Each side of a toy caterpillar's head carries a small eye. It should look black when the toy is off and glow red when it runs. A toy has two, so we need 400,000 a year.

Measure from the outer face of the raised rim on the shell. There is a recess 2.72 mm across and 0.6 mm deep, and from its floor a 1.92 mm hole goes on through the wall. A red lamp, 1.6 x 0.8 mm, faces outward 2.6 mm behind the rim. It is fixed to the chassis, and the shell slides down past it with the eyes already fitted, so keep at least 0.5 mm off it.

Children will pick at the eye with their fingernails. It must give them no edge to lift and must not come out.

The eye is both lens and trim, so it needs a clear, tough plastic with a dark tint. I mould it in smoked PC, with the dome in a polished cavity.

The dome is 2.6 mm across and rises 0.8 mm, falling to the level of the rim at its edge, so a fingernail finds no step. Under it a 0.6 mm disc fills the recess. A 1.8 mm stem goes 1.2 mm further into the hole. Disc and stem each have 0.12 mm on the diameter for glue, and the stem adds to the glued area of so small a part.

The stem also leads the light outward. It ends 1.8 mm behind the rim, which leaves 0.8 mm to the lamp while the shell slides down.

CAD program (FreeCAD, mm):

```python
"""Eye."""

import FreeCAD as App
import Part
from FreeCAD import Vector

EYE_D, EYE_STEM_D, EYE_SEAT, EYE_STEM = 2.6, 1.8, 0.6, 1.2
DOME_H = 0.8

# the dome is a sphere through the seat's rim, with its top at DOME_H
dome_r = ((EYE_D / 2) ** 2 + DOME_H ** 2) / (2 * DOME_H)
dome = Part.makeSphere(dome_r)
dome.translate(Vector(0, 0, DOME_H - dome_r))

head = Part.makeCylinder(EYE_D / 2, EYE_SEAT + 2 * DOME_H, Vector(0, 0, -EYE_SEAT)).common(dome)
stem = Part.makeCylinder(EYE_STEM_D / 2, EYE_STEM, Vector(0, 0, -EYE_SEAT - EYE_STEM))

result = head.fuse(stem).removeSplitter()
Part.show(result)
```
